A vehicle's safety bumper slides on arms, each inside a square sleeve with a return spring at its closed end. Something must end the arm's travel before the spring is crushed. Design that stop.

From the inner face of the sleeve's end cap:
- the arm's plastic tail shoe stands at 185 mm when the bumper is out, and may move 120 mm toward the cap;
- behind the shoe is the arm's steel end, 74 mm square;
- the coil spring is 59 mm outside, on the same axis, and fills the space between cap and shoe;
- inside the coil, an M16 stud runs from the arm along the axis and out through a 26 mm hole in the cap, and two M6 screw heads stand on the shoe's face, 19 mm to each side of the axis;
- the sleeve is 112 mm square inside.

The stop takes 10 kN when the bumper is driven fully in. It must never touch the spring. Some water gets in. 240 a year.

The spring occupies the middle, with the stud and the screw heads inside it, so the stop goes round it: a plain tube standing on the end cap. Its length follows from the travel, 185 − 120 = 65 mm.

For the diameter I take 70 × 4 mm. The 62 mm bore leaves 1.5 mm all round the spring. The outside stays within the arm's 74 mm steel end, so the blow passes straight through the plastic shoe into steel and doesn't bend the shoe. A tube near the sleeve's walls would press on unsupported plastic.

The ring has 829 mm² of end face, so 10 kN gives 12 MPa. That is nothing for S235, though a full blow may mark the plastic shoe. It is sawn from tube with square ends and welded to the cap before the sleeve goes over it.

CAD program (CadQuery, mm):

```python
"""Stop tube. Round the spring; the tail shoe meets it at the end of the stroke."""

import cadquery as cq

BUMPER_STROKE = 120
SLEEVE_X = (6730, 7200)
TAIL_X = 6915
STOP_TUBE = (70, 4)
BUMPER_SPRING = dict(wire=3.5, outer=59, active_coils=10, free_length=256, fitted_length=TAIL_X - SLEEVE_X[0])  # under five diameters long, it doesn't buckle


def ring_shape(bore, outside, width):
    return cq.Workplane("XY").circle(outside / 2).circle(bore / 2).extrude(width)


d, wall = STOP_TUBE

result = ring_shape(d - 2 * wall, d, BUMPER_SPRING["fitted_length"] - BUMPER_STROKE)
```
